Turns a robot finger at its knuckle. Datum: knuckle axis, finger straight; y to the back, z up.
- Bearings: two bushes, bore 6.02 mm, inner faces 4.9 mm apart.
- Drive: two rods, 1.5 mm thick, one on each side, on a 3.01 mm pin 8 mm long at (−5.3, 4.9). They pull with 361 N together.
- Output: a 3.47 mm square shaft along the axis takes 1.63 N m into the finger's two cheeks, 12.3 mm apart inside. A screw draws the cheeks together.
- A return spring with 0.6 mm wire hooks on at (4.6, −7.7) and pulls with up to 9 N.
- A fixed link eye of 1.9 mm radius, 1.5 mm thick, stands in the middle plane at (3.8, 4.5). The finger closes by 90°, with stops about 2° beyond.
- 800 a year, greased, indoors.

Journals, arm and spring hook all have to fit within 12.3 mm, so I make them one piece in 42CrMo4: journals turned, web milled, square broached.

The journals are 5.97 mm and reach 12.26 mm over their ends. The screw can then pull the cheeks hard against them. The 3.5 mm square leaves only 0.5 mm of wall at its corners, one reason for alloy steel. The shaft passes half the torque to each cheek.

The web is 4.8 mm thick, which gives 0.05 mm to each bush. It runs from a 7 mm hub to an eye of 2.5 mm radius round the drive pin, 7.2 mm from the axis. The pin is a press fit in a 3 mm hole, and the rods sit on its ends.

The spring needs little strength, so its tail is only 1.5 mm thick, with a 1.2 mm hole. In a fist the tail swings up to the fixed link eye. A hollow of 2.1 mm radius in its edge leaves 0.2 mm there.

The model, in build123d:

```python
"""Crank. The knuckle axis is z here; x points to the back and y up, finger straight."""

import math
from build123d import *

PIN_LEAD_IN = 0.3
FINGER_RANGE = 90
ANCHOR = (3.8, 4.5)
LINK_T = 1.5
LINK_EYE = 1.9
STRADDLE_W = 12.3
CRANK_R, CRANK_T, CRANK_HUB, JOURNAL_D = 7.2, 4.8, 7, 5.97
SQUARE = 3.5
DRIVE_TILT = 5
CRANK_UP = {"finger": 48, "thumb": -18}
ROD_PIN = 3
ROD_EYE = 2.5
TAIL_R, TAIL_ANGLE, TAIL_EYE, TAIL_T, HOOK_HOLE = 9, -59, 1.5, LINK_T, 1.2  # a finger's crank has a tail
TOE_R, TOE_ANGLE, TOE_NOSE = 5.5, -16, 2  # the thumb's crank has a toe


def turned(point, degrees):
    c, s = math.cos(math.radians(degrees)), math.sin(math.radians(degrees))
    return point[0] * c - point[1] * s, point[0] * s + point[1] * c


def plus(a, b):
    return a[0] + b[0], a[1] + b[1]


def heading(a, b):
    return math.degrees(math.atan2(b[1] - a[1], b[0] - a[0]))


def chained(corners):
    """A face from corners (start, middle, end), joined by straight lines; a sharp corner has no middle."""
    edges = []
    for (start, middle, end), following in zip(corners, corners[1:] + corners[:1]):
        if middle:
            edges.append(Edge.make_three_point_arc(start, middle, end))
        if math.dist(end, following[0]) > 1e-6:
            edges.append(Edge.make_line(end, following[0]))
    face = Face(Wire(edges))
    return face if face.normal_at().Z > 0 else -face


def outline(*points):
    """A polygon; a third number rounds that corner."""
    corners = []
    for before, here, after in zip(points[-1:] + points[:-1], points, points[1:] + points[:1]):
        at, radius = Vector(here[:2]), here[2] if len(here) > 2 else 0
        a, b = (Vector(before[:2]) - at).normalized(), (Vector(after[:2]) - at).normalized()
        half = math.acos(a.dot(b)) / 2
        spots = (at + a * radius / math.tan(half), at + (a + b).normalized() * radius * (1 / math.sin(half) - 1), at + b * radius / math.tan(half)) if radius else (at, None, at)
        corners.append(tuple(p if p is None else (p.X, p.Y) for p in spots))
    return chained(corners)


def around(*circles):
    """The outline that runs anticlockwise round circles (u, v, radius); a negative radius is a hollow, 0 a corner."""
    normals = [heading(a, b) - math.degrees(math.acos((a[2] - b[2]) / math.dist(a[:2], b[:2]))) for a, b in zip(circles, circles[1:] + circles[:1])]
    corners = []
    for (u, v, radius), come, go in zip(circles, normals[-1:] + normals[:-1], normals):
        sweep = (go - come) % 360 - (360 if radius < 0 else 0)
        spots = [plus((u, v), turned((radius, 0), come + sweep * k / 2)) for k in range(3)]
        corners.append((spots[0], spots[1] if radius else None, spots[2]))
    return chained(corners)


def along_z(face, z0, z1, mode=Mode.ADD):
    extrude(Plane.XY.offset(z0) * face, z1 - z0, dir=(0, 0, 1), mode=mode)


def spun(*profile):
    revolve(Plane.XZ * outline(*profile), Axis.Z)


def rod(at, way, d, length):
    return Solid.make_cylinder(d / 2, length, Plane(at, z_dir=way))


def hole(at, way, d, depth, mouth=0):
    """A hole from a face inward; mouth is the diameter of its chamfer or countersink."""
    add(rod(at, way, d, depth), mode=Mode.SUBTRACT)
    if mouth:
        add(Solid.make_cone(mouth / 2, d / 2, (mouth - d) / 2, Plane(at, z_dir=way)), mode=Mode.SUBTRACT)


TAIL, TOE = turned((TAIL_R, 0), TAIL_ANGLE), turned((TOE_R, 0), TOE_ANGLE)


def crank_pin(kind, turn=0):
    return turned((-CRANK_R, 0), DRIVE_TILT - CRANK_UP[kind] + turn)


CRANK_END = STRADDLE_W / 2 - 0.02
JOURNAL_PROFILE = [(JOURNAL_D / 2 - PIN_LEAD_IN, CRANK_END), (JOURNAL_D / 2, CRANK_END - PIN_LEAD_IN), (JOURNAL_D / 2, CRANK_T / 2)]


def crank_web(kind):
    hub = (0, 0, CRANK_HUB / 2)
    return [around(hub, (*crank_pin(kind), ROD_EYE)), *[around(hub, (*TOE, TOE_NOSE))] * (kind == "thumb")]


kind = "finger"

with BuildPart() as crank:
    spun((0, CRANK_END), *JOURNAL_PROFILE, *((r, -z) for r, z in JOURNAL_PROFILE[::-1]), (0, -CRANK_END))
    for face in crank_web(kind):
        along_z(face, -CRANK_T / 2, CRANK_T / 2)
    if kind == "finger":
        along_z(around((0, 0, CRANK_HUB / 2), (*TAIL, TAIL_EYE), (*turned(ANCHOR, -FINGER_RANGE - 2), -LINK_EYE - 0.2)), -TAIL_T / 2, TAIL_T / 2)
        hole((*TAIL, -TAIL_T), (0, 0, 1), HOOK_HOLE, 2 * TAIL_T)
    Box(SQUARE, SQUARE, STRADDLE_W, mode=Mode.SUBTRACT)
    hole((*crank_pin(kind), CRANK_T / 2), (0, 0, -1), ROD_PIN, CRANK_T, ROD_PIN + 2 * PIN_LEAD_IN)

result = crank.part
```
